Four screens stand crosswise on a turntable and meet at a square hub. We want a lid that closes this hub and ties the screens' inner ends together.

Heights are from the table top, radii from its axis. The screens' top rails, 40 mm square tubes with 2 mm walls, run along the hub's diagonals from radius 130 outwards, their undersides at 320. M6 x 8 screws come down through each rail's lower wall at radius 190. The hub's side panels have their outer faces 172 mm from the axis and end at 309. The screens' own sheets begin at radius 243, on the diagonals, and reach up to 316. A fixed part of 76 mm diameter stands in the middle while the lid turns round it. One a table, ten tables a year.

Because the screws come from above and are short, the lid itself must be the nut. It is 6 mm thick, so an M6 x 8 screw fills its thread after passing the 2 mm wall. S235 is laser-cut, tapped and powder-coated.

Hung under the rails, it lies between 314 and 320 mm, 5 mm above the side panels. It is 344 mm square, flush with their outer faces. Full corners would reach a radius of 243.2 and meet the screens' sheets, so they are cut off at 236. That leaves 7 mm.

The 96 mm hole keeps 10 mm from the fixed part all round. Four threads at radius 190 on the diagonals tie all the screens to one plate, so a knock on one is shared by the others.

CAD program (FreeCAD, mm):

```python
"""Hub cover. z = 0 is its underside, 314 above the table top."""

import math
import FreeCAD as App
import Part
from FreeCAD import Vector


def polar(radius, angle):
    return (radius * math.cos(math.radians(angle)), radius * math.sin(math.radians(angle)))


def bolt_circle(diameter, count, start=0):
    return [polar(diameter / 2, start + 360 * k / count) for k in range(count)]


STATIONS = 4
HUB_HALF = 172
HUB_COVER_T, HUB_COVER_R, HUB_COVER_HOLE, RAIL_SCREW_R = 6, 236, 96, 190
HUB_COVER_THREADS = bolt_circle(2 * RAIL_SCREW_R, STATIONS, 45)

square = Part.makeBox(2 * HUB_HALF, 2 * HUB_HALF, HUB_COVER_T, Vector(-HUB_HALF, -HUB_HALF, 0))
diamond = Part.makeBox(2 * HUB_COVER_R, 2 * HUB_COVER_R, HUB_COVER_T, Vector(-HUB_COVER_R, -HUB_COVER_R, 0))
diamond.rotate(Vector(0, 0, 0), Vector(0, 0, 1), 45)
cover = square.common(diamond)

holes = [Part.makeCylinder(HUB_COVER_HOLE / 2, HUB_COVER_T + 2, Vector(0, 0, -1))]
for x, y in HUB_COVER_THREADS:
    holes.append(Part.makeCylinder(6 / 2, HUB_COVER_T + 2, Vector(x, y, -1)))

result = cover.cut(holes).removeSplitter()
Part.show(result)
```
